- Purpose: hangs a robot's left arm on a vertical swivel, so that the servo above gives torque only.
- Datum: swivel axis; z = 0 at the servo horn's face, z up; x outward, y back, mm.
- Through it turns a 23.7 mm hub, ±80°.
- Above: a 34 mm flange whose underside is at z −3. Below: a 34 mm face with its shim at z −11.3. A 24 × 34 × 1 PTFE washer goes on each side, with 0.15 play at each.
- It is screwed up against the shoulder block's underside at z −4.15. Screws of 2.9 mm stand at (−27, 27), (−15, 27) and (−15.2, −14.5).
- Load: 8 N of weight and up to 1.7 N m of tilting, in any direction.
- The arm's plate turns below z −18.
- Dry indoor use; 5 needed a year.

The two washers and their play leave z −4.15 to −10.15, so the ring is a flat plate 6 mm thick. Its 24 mm bore gives the hub 0.3 mm of play on diameter, and its 38 mm outside supports the whole of each 34 mm washer. The tilting moment then presses on the washers' faces, about 1.7 / 0.029 = 59 N at opposite sides, and not on the servo's shaft.

All three screws lie inboard of the axis, so the ring hangs out from them. I spread its arms to one screw in front and two behind, and blend each into the ring with straight tangents, which avoids a narrow neck. The two rear screws share one solid bar.

It is printed in PLA, flat with the bore upright. The bore comes out round, and the arms bend along the layers. A 0.6 mm lead-in at the top of the bore helps the hub in.

CAD program (build123d, mm):

```python
"""Left shoulder ring. Origin on the shoulder's roll axis: the swivel axis stands at x = 29, y = -8, and the servo horn's face at z = -35.6."""

import math
from collections import namedtuple
from functools import cache
from build123d import *

SWIVEL_X = 29
SWIVEL_Y = -8
Servo = namedtuple("Servo", "near far width below top lug lug_out hole_out hole_gap hole_d horn_top horn_d horn_t circle shaft_d boot")
STANDARD = Servo(10, 30.5, 20, 26.6, 10, 2.5, 6.5, 3.75, 10, 3.6, 19, 20, 3, 14, 6, (6, 3.6, 4))  # standard case, holes 48 x 10, 25-tooth spline
LEAD_IN = 0.6
CLEAR_M3 = 3.4
Swivel = namedtuple("Swivel", "servo flange_d flange_t hub_d height ring_d shim")
SMALL_SWIVEL = Swivel(STANDARD, 34, 3, 24, 11.8, 38, (35, 25))
THRUST_T, THRUST_PLAY = 1, 0.15  # a PTFE washer lies on each side of a swivel's ring
SHIM_T = 0.5  # DIN 988, behind the second washer: picked from 0.1 to 1.2, so that 0.2 to 0.3 of play is left with the screws tight
THRUST = THRUST_T + THRUST_PLAY
SWIVEL_HORN = -35.6
SHOULDER_RING_SCREWS = [(2, 19), (14, 19), (13.8, -22.5)]
X, Y, Z = Vector(1, 0, 0), Vector(0, 1, 0), Vector(0, 0, 1)
CUT = Mode.SUBTRACT


def site(x, y, z, up=Z, along=None):
    """A place whose z points along up; for a screw, the middle of the face under its head."""
    up = Vector(up)
    return Plane((x, y, z), x_dir=along or (Y if abs(up.X) > 0.9 else X), z_dir=up).location


def polar(radius, angle):
    return radius * math.cos(math.radians(angle)), radius * math.sin(math.radians(angle))


RING_TOP, RING_UNDER = SWIVEL_HORN - SMALL_SWIVEL.flange_t - THRUST, SWIVEL_HORN - SMALL_SWIVEL.height + SHIM_T + THRUST
SHOULDER_RING_SITES = [site(x, y, RING_UNDER, -Z) for x, y in SHOULDER_RING_SCREWS]


def lobe(a, ra, b, rb):
    """Two circles and their tangents."""
    heading = math.degrees(math.atan2(b[1] - a[1], b[0] - a[0]))
    spread = math.degrees(math.acos((ra - rb) / math.dist(a, b)))
    on = lambda centre, r, angle: Vector(*centre) + Vector(*polar(r, heading + angle))
    with BuildSketch() as sketch:
        with BuildLine():
            ThreePointArc(on(a, ra, spread), on(a, ra, 180), on(a, ra, -spread))
            Line(on(a, ra, -spread), on(b, rb, -spread))
            ThreePointArc(on(b, rb, -spread), on(b, rb, 0), on(b, rb, spread))
            Line(on(b, rb, spread), on(a, ra, spread))
        make_face()
    return sketch.sketch


def prism(sketch, axis, span, mode=Mode.ADD, edge=0):
    """Extrudes along "x" (sketch in y, z), "y" (in x, z) or "z" (in x, y); edge chamfers both ends."""
    low, high = sorted(span)
    plane = {"x": Plane.YZ.offset(low), "y": Plane.XZ.offset(-high), "z": Plane.XY.offset(low)}[axis]
    solid = extrude(plane * sketch, amount=high - low, dir=plane.z_dir, mode=Mode.PRIVATE).solid()
    if edge:
        ends = solid.faces().sort_by(Axis(plane.origin, plane.z_dir))
        solid = solid.chamfer(edge, None, [*ends[0].outer_wire().edges(), *ends[-1].outer_wire().edges()])
    add(solid, mode=mode)


def pegs(places, d, span, mode=Mode.ADD):
    """A cylinder along the z of each place."""
    with Locations(*[p * Pos(0, 0, sum(span) / 2) for p in places]):
        Cylinder(d / 2, abs(span[1] - span[0]), mode=mode)


def passes(places, depth, d=CLEAR_M3, head=0, above=0):
    """Clearance holes, counterbored for the head if asked."""
    pegs(places, d, (0.5, -depth), CUT)
    if head:
        pegs(places, head, (0, above), CUT)


def mouths(places, d, size=LEAD_IN):
    """Lead-ins of round bores that open at these places."""
    with Locations(*[p * Pos(0, 0, -size / 2) for p in places]):
        Cone(d / 2, d / 2 + size, size, mode=CUT)


def ring_bore(swivel, place):
    """The plain bearing in a holder ring, with a face for a thrust washer on each side: place is the horn's face, with z toward the disc."""
    web = swivel.flange_t + THRUST
    pegs([place], swivel.hub_d, (0, swivel.height + 1), CUT)
    pegs([place], swivel.flange_d + 2, (-15, web), CUT)
    mouths([place * site(0, 0, web, -Z)], swivel.hub_d)


@cache
def make_left_shoulder_ring():
    """Screwed on before and behind the swivel, it takes the arm's weight and tilting moment through two thrust washers."""
    span = (RING_UNDER, RING_TOP)
    inner, outer, front = SHOULDER_RING_SCREWS
    with BuildPart() as ring:
        pegs([Pos(SWIVEL_X, SWIVEL_Y)], SMALL_SWIVEL.ring_d, span)
        prism(lobe((SWIVEL_X - 3, SWIVEL_Y + 3), 13, outer, 6), "z", span)
        prism(lobe(inner, 5, outer, 5), "z", span)
        prism(lobe((SWIVEL_X, SWIVEL_Y), 14, front, 4.5), "z", span)
        ring_bore(SMALL_SWIVEL, site(SWIVEL_X, SWIVEL_Y, SWIVEL_HORN, -Z))
        passes(SHOULDER_RING_SITES, 7)
    return ring.part


result = make_left_shoulder_ring()
```
